- Carries the ratings of an indoor circuit breaker, to be read from the front throughout its life.
- Seat: a flat recess in the insulating moulded cover, 65 mm wide, 54 mm high and 1.5 mm deep. The plate must not stand above the cover's face.
- Datum: the recess's centre line and lower edge. The cover has four blind holes for 2.2 mm thread-forming screws, 27 mm to each side, at heights of 10.7 and 33.7 mm. The screw heads are 4.2 mm across.
- Load: only wiping and the screws' clamping.
- 6,000 a year.

A label that is read for the life of the breaker should neither rust nor curl, so I blank it from aluminium 1050-H14 sheet, 0.5 mm thick. It then lies 1 mm below the cover's face. Metal is acceptable here because the screws end in blind holes of an insulating cover.

The plate is 62 mm wide, which leaves 1.5 mm to each side of the recess. Its height of 30 mm takes in both rows of screws, with 2.3 mm of metal between each hole and the long edge.

The holes are 2.4 mm for 2.2 mm screws, and the 4.2 mm heads cover them fully. The corners are rounded to 1 mm, and tumbling takes off the burr, so the edges are safe to handle.

A blank plate would tell the reader nothing, and ink on the bare metal would wear off with wiping, so the ratings lie within the surface. After tumbling, the plate is anodised 10 µm thick, and the ratings are printed into the open layer, which is then sealed over them. The print keeps to the middle 48 mm of the width, 0.9 mm clear of the screw heads on each side.

The part in OpenSCAD (millimetres):

```openscad
// Rating plate, seen from the front, with its back at z = 0.
// The ratings are printed into the anodised front and sealed in; they have no depth and are not drawn.
// The origin is the plate's centre, on the recess's centre line and 22.2 mm above its lower edge.

$fn = 96;

RATING_PLATE = [62, 30];
RATING_T = 0.5;
RATING_R = 1;
SIDES = [-1, 1];
RATING_SCREWS = [for (s = SIDES, t = SIDES) [s * 27, t * 11.5]];
SMALL_HOLE = 2.4;
eps = 0.01;


// A rectangle about the origin with rounded corners.
module rounded_rectangle(size, r) {
    offset(r = r)
        square([size[0] - 2 * r, size[1] - 2 * r], center = true);
}


// Through holes along z.
module holes(places, d, t) {
    for (p = places)
        translate([p[0], p[1], -eps])
            cylinder(d = d, h = t + 2 * eps);
}


difference() {
    linear_extrude(RATING_T)
        rounded_rectangle(RATING_PLATE, RATING_R);
    holes(RATING_SCREWS, SMALL_HOLE, RATING_T);
}
```
